- Datum: craft centre, underside of the quadcopter's core at z = 0, nose to -y.
- Holds the battery under the craft; changed by hand, without tools.
- Battery: 60 × 16 × 13, 26 g, edges rounded about 2, centred at y = 1. Width and height vary by 1. Self-adhesive foam, 6 thick, is available.
- Crash load: 65 N from the battery towards the nose.
- Core: crossbars 1.6 wide at y = ±25.5, in slots with 7.8 free width. Cable ties, 2.5 × 0.9, loop over them.
- A capacitor, 5 in diameter, hangs to z = -1.4 between x, y = (-1.5, 3) and (6.3, 10.8).
- Propellers, 51.2 across, turn above z = 0.5 about x, y = ±33.6.
- Two 2.3 mm power leads pass the +x side near the nose, at z = -9.5, and must stay clear of the blades.
- A three-pole balance header, 9.9 wide and 5.75 high, sits at x = 20.9, y = -22.5, z = -7.3, and is tied on by the smaller body behind its shroud: 7.4 wide, 2.6 high, from y = -20.2 to -13.2.
- 50 a year.

The battery must stay put at 65 N yet come out by hand, so a lip holds it rather than friction. The bay is 17.4 × 17 mm. Foam squeezed to 4 mm lifts the nose behind a 2.5 mm lip. Pressing the nose down and pushing through the rear wall's window frees it. Loaded at its tip, the lip's root sees 65 × 2.5 ÷ (14.4 × 1.85²/6) = 20 MPa, against PA12's 48 MPa or so. A 14 mm high pack leaves only 0.5 mm for foam as it passes the lip, which needs a trial.

PA12 is powder printed lying flat, so layers run along the two rails that join the end loops and guide the pack. The open roof between them and a relief in the +x rail clear the capacitor.

Keys 1.8 mm high straddle the crossbars and carry the crash load. Channels sink the ties clear of the pack.

The lead clip's 1.8 mm mouth retains 2.3 mm leads. A 1.3 mm shelf holds the header 5 mm below the blades.

The model, in build123d:

```python
"""Battery cradle. Two loops joined by guide rails; z = 0 bears on the core. The pack is pushed in from the front, under the lip, and comes out when its nose is pressed down."""

from build123d import *

STACK_TURN = 45
PRINT_PLAY = 0.2
BAR_Y = 25.5
BAR_W = 1.6
FC_Z = 4.8
CAP_HOLES = ((13.6, 2.2), (13.6, 4.2))
CAP_D = 5
CAP_DROP = 3.7
BATTERY_L, BATTERY_W, BATTERY_H, BATTERY_R, BATTERY_Y = 60, 16, 13, 2, 1
LOOP_L, LOOP_WALL, LOOP_ROOF, LOOP_Y = 7.5, 1.3, 2.2, 27.5
LOOP_IN, LOOP_OUT, LOOP_FLARE = 21, LOOP_Y + LOOP_L / 2, 0.7
CLIP_W, CLIP_H, CLIP_DROP, CLIP_MOUTH = 3.6, 5, 9.5, 1.8
TIE_W = 2.5
TIE_CHANNEL = 1
FOAM_FITTED = 4
LIP_H, LIP_RAMP, END_PLAY, END_WINDOW = 2.5, 1.2, 0.4, (11, 10)
BAY_W, BAY_H, BAY_R, BAY_FLOOR_R = BATTERY_W + 1.4, BATTERY_H + FOAM_FITTED, BATTERY_R, 3.2  # takes packs from 15 x 12 to 17 x 14
GUIDE_IN, GUIDE_H = 5.4, 6.5  # two rails lead the pack from loop to loop, past the capacitor
KEY_W, KEY_L, KEY_H = 7.6, 4.8, 1.8  # keys that straddle the core's tie bars, between its walls
SHELF_T = 1.3  # under the balance header
CLIP_X = BAY_W / 2 + LOOP_WALL + CLIP_W / 2
LIFT = LOOP_ROOF + BAY_H + LOOP_WALL
BALANCE_AT = (20.9, -22.5, -7.3)
XH_SHROUD = (9.9, 7, 5.75)
XH_BASE = 2.3
HEADER_BODY = (7.4, 7, 2.6)
HEADER_TIE_Y = XH_BASE + HEADER_BODY[1] / 2
UP = (Align.CENTER, Align.CENTER, Align.MIN)


def across(y):
    """The plane across the craft at y, with x and z as its axes; it faces forward."""
    return Plane.XZ.offset(-y)


def bay(grow):
    """The section of the battery's bay, grown by a wall."""
    with BuildSketch() as section:
        with Locations((0, -LOOP_ROOF - BAY_H / 2)):
            Rectangle(BAY_W + 2 * grow, BAY_H + 2 * grow)
        fillet(section.vertices().group_by(Axis.Y)[0], BAY_FLOOR_R + grow)
        fillet(section.vertices().group_by(Axis.Y)[-1], BAY_R + grow)
    return section.sketch


side, room, mouth = BAY_W / 2 + LOOP_WALL, bay(0), bay(LOOP_FLARE)
nose, tail = BATTERY_Y - BATTERY_L / 2 - END_PLAY, BATTERY_Y + BATTERY_L / 2 + END_PLAY
x, y, z = BALANCE_AT
shelf = z - XH_SHROUD[2] / 2 - PRINT_PLAY
with BuildPart() as cradle:
    with BuildSketch(across(tail + LOOP_WALL)) as outline:
        Rectangle(2 * side, LIFT, align=(Align.CENTER, Align.MAX))
        fillet(outline.vertices().group_by(Axis.Y)[0], BAY_FLOOR_R + LOOP_WALL)
        fillet(outline.vertices().group_by(Axis.Y)[-1], BAY_R + LOOP_WALL)
    extrude(amount=tail + LOOP_WALL + LOOP_OUT)
    with BuildSketch(across(tail)):
        add(room)
    extrude(amount=tail + LOOP_OUT, mode=Mode.SUBTRACT)
    with BuildSketch(Plane.YZ):  # open between the loops, but for the rails
        with Locations((0, -GUIDE_H)):
            RectangleRounded(2 * LOOP_IN, 2 * LIFT, 2, align=(Align.CENTER, Align.MAX))
    extrude(amount=side, both=True, mode=Mode.SUBTRACT)
    with BuildSketch():
        RectangleRounded(2 * GUIDE_IN, 2 * LOOP_IN, 2)
    extrude(amount=-LOOP_ROOF, mode=Mode.SUBTRACT)
    for end in (-LOOP_OUT, LOOP_IN):  # both mouths flare toward the oncoming pack
        with BuildSketch(across(end)):
            add(mouth)
        with BuildSketch(across(end + 2 * LOOP_FLARE)):
            add(room)
        flare = loft(mode=Mode.PRIVATE)
        add(split(flare, Plane.XY.offset(-GUIDE_H - 2), keep=Keep.BOTTOM, mode=Mode.PRIVATE), mode=Mode.SUBTRACT)
    with BuildSketch(Plane.YZ):  # the lip that takes the pack's thrust in a nose-on crash
        Polygon((-LOOP_OUT, 1 - LOOP_ROOF), (-LOOP_OUT, LIP_RAMP - LOOP_ROOF - LIP_H), (LIP_RAMP - LOOP_OUT, -LOOP_ROOF - LIP_H), (nose, -LOOP_ROOF - LIP_H), (nose, 1 - LOOP_ROOF), align=None)
    extrude(amount=BAY_W / 2 + 0.1, both=True)
    with BuildSketch(across(tail)):  # a finger pushes the pack out through the end wall
        with Locations((0, -LOOP_ROOF - BAY_H / 2)):
            RectangleRounded(*END_WINDOW, 3)
    extrude(amount=-LOOP_WALL, mode=Mode.SUBTRACT)
    with BuildSketch():
        with GridLocations(0, 2 * BAR_Y, 1, 2):
            RectangleRounded(KEY_W, KEY_L, 0.5)
            Rectangle(KEY_W, BAR_W + 2 * PRINT_PLAY, mode=Mode.SUBTRACT)
            Rectangle(TIE_W + 0.5, KEY_L, mode=Mode.SUBTRACT)
    extrude(amount=KEY_H)
    chamfer(cradle.edges().group_by(Axis.Z)[-1], 0.3)
    with BuildSketch(Plane.YZ):  # channels that sink the cable ties clear of the pack
        Rectangle(2 * (tail + LOOP_WALL), BAY_H / 2, align=(Align.CENTER, Align.MAX))
        with GridLocations(2 * LOOP_Y, 0, 2, 1):
            Rectangle(LOOP_L, LOOP_ROOF - TIE_CHANNEL, align=(Align.CENTER, Align.MAX), mode=Mode.SUBTRACT)
    extrude(amount=(TIE_W + 0.5) / 2, both=True, mode=Mode.SUBTRACT)
    with BuildSketch(Plane.YZ.rotated((0, 0, STACK_TURN))):  # room for the capacitor
        with Locations(((CAP_HOLES[0][1] + CAP_HOLES[1][1]) / 2, FC_Z - CAP_DROP)):
            Circle(CAP_D / 2 + PRINT_PLAY)
    extrude(amount=CAP_HOLES[0][0] + 1, mode=Mode.SUBTRACT)
    with BuildSketch(across(LOOP_L - LOOP_OUT)):  # the clip holds the battery leads away from the propeller
        with Locations((CLIP_X, -CLIP_DROP)):
            RectangleRounded(CLIP_W + 2 * LOOP_WALL - 0.2, CLIP_H + 2 * LOOP_WALL - 0.2, 2)
            RectangleRounded(CLIP_W, CLIP_H, 1, mode=Mode.SUBTRACT)
        with Locations((side + CLIP_MOUTH / 2 + 0.6, -CLIP_DROP - CLIP_H / 2)):
            Rectangle(CLIP_MOUTH, CLIP_H, mode=Mode.SUBTRACT)
        with Locations((side - 0.3, -CLIP_DROP)):
            Rectangle(LOOP_WALL, 2 * CLIP_H, align=(Align.MAX, Align.CENTER), mode=Mode.SUBTRACT)
    extrude(amount=LOOP_L)
    with BuildSketch(Plane.XY.offset(shelf)):  # the shelf holds the balance header 5 under the blades
        root, half, end = side + CLIP_W + 0.2, HEADER_BODY[0] / 2, y + XH_BASE + HEADER_BODY[1] - PRINT_PLAY
        Polygon((root, LOOP_L - LOOP_OUT), (root, 1.5 - LOOP_OUT), (x + half, y - 3), (x + half, end), (x - half, end), (x - half, y), align=None)
    extrude(amount=-SHELF_T)
    with Locations((x, y + HEADER_TIE_Y, shelf)):  # its seat keys the header between shroud and boot
        Box(HEADER_BODY[0], HEADER_BODY[1] - 2 * PRINT_PLAY, z - HEADER_BODY[2] / 2 - shelf, align=UP)

result = cradle.part
```
